A hand bell for a clockwork figure, held nearly level in a fist and shaken 80 times a minute. With its stud and clapper, which weigh about 4 g, it may not exceed 15 g.

Take the outside of the crown as zero, with the mouth in the positive direction. A 3 mm stud passes through the crown, and its 8 mm head sits flat against the inside. The clapper hangs on a pin at 5 mm. It is 18.5 mm long from pin to end, with a 9 mm disc, 2.5 mm thick, as its striker. It should hit either wall at about 22 degrees from the axis and stay inside the mouth. The bell is seen close up and should look polished. 300 a year.

Where the clapper hits sets the profile. At 22 degrees the outer edge of the disc is about 11 mm from the axis and 20 mm from the crown, so the inside wall passes through that point, at three quarters of the depth. From there it flares to a mouth about 32 mm across. The bell is 26 mm deep, and the clapper stays 2 mm inside the rim through its whole swing.

It is spun from a flat disc of 0.6 mm brass. That needs only a turned former, and brass rings and polishes well. At this thickness the shell weighs about 10 g, which with stud and clapper stays under 15 g.

The crown is flat inside over 8 mm, exactly the stud's head, so the solder joint is even. A 5.2 mm inside radius leads from there into the wall. The stud's hole is 3.1 mm. Tumbling breaks the trimmed edge of the mouth before polishing.

CAD program (CadQuery, mm):

```python
"""Left bell."""

import math
import cadquery as cq

BELL_T = 0.6
BELL_HOLE = 3.1
LEFT_BELL = [("FEED", 4), ("BEND", 86, 5.2), ("FEED", 9.8), ("BEND", -48, 15)]


def polar(radius, angle):
    return cq.Vector(radius * math.cos(math.radians(angle)), radius * math.sin(math.radians(angle)))


def walk(steps, start, heading, offset=0):
    """The points along a bent strip, arc middles included; a positive bend turns left, offset lies to the right."""
    at = cq.Vector(*start) - polar(offset, heading + 90)
    points = []
    for word, amount, *radius in steps:
        if word == "FEED":
            at = at + polar(amount, heading)
        else:
            r = math.copysign(radius[0], amount) + offset
            centre = at + polar(r, heading + 90)
            points.append((centre - polar(r, heading + amount / 2 + 90)).toTuple()[:2])
            heading += amount
            at = centre - polar(r, heading + 90)
        points.append(at.toTuple()[:2])
    return points


# inner and outer face of the wall: foot, bend middle, bend end, flank end, rim middle, rim end
i1, i2, i3, i4, i5, i6 = walk(LEFT_BELL, (0, BELL_T), 0)
o1, o2, o3, o4, o5, o6 = walk(LEFT_BELL, (0, BELL_T), 0, BELL_T)

result = (
    cq.Workplane("XZ")
    .moveTo(BELL_HOLE / 2, BELL_T)
    .lineTo(*i1)
    .threePointArc(i2, i3)
    .lineTo(*i4)
    .threePointArc(i5, i6)
    .lineTo(*o6)
    .threePointArc(o5, o4)
    .lineTo(*o3)
    .threePointArc(o2, o1)
    .lineTo(BELL_HOLE / 2, 0)
    .close()
    .revolve(360, (0, 0, 0), (0, 1, 0))
)
```
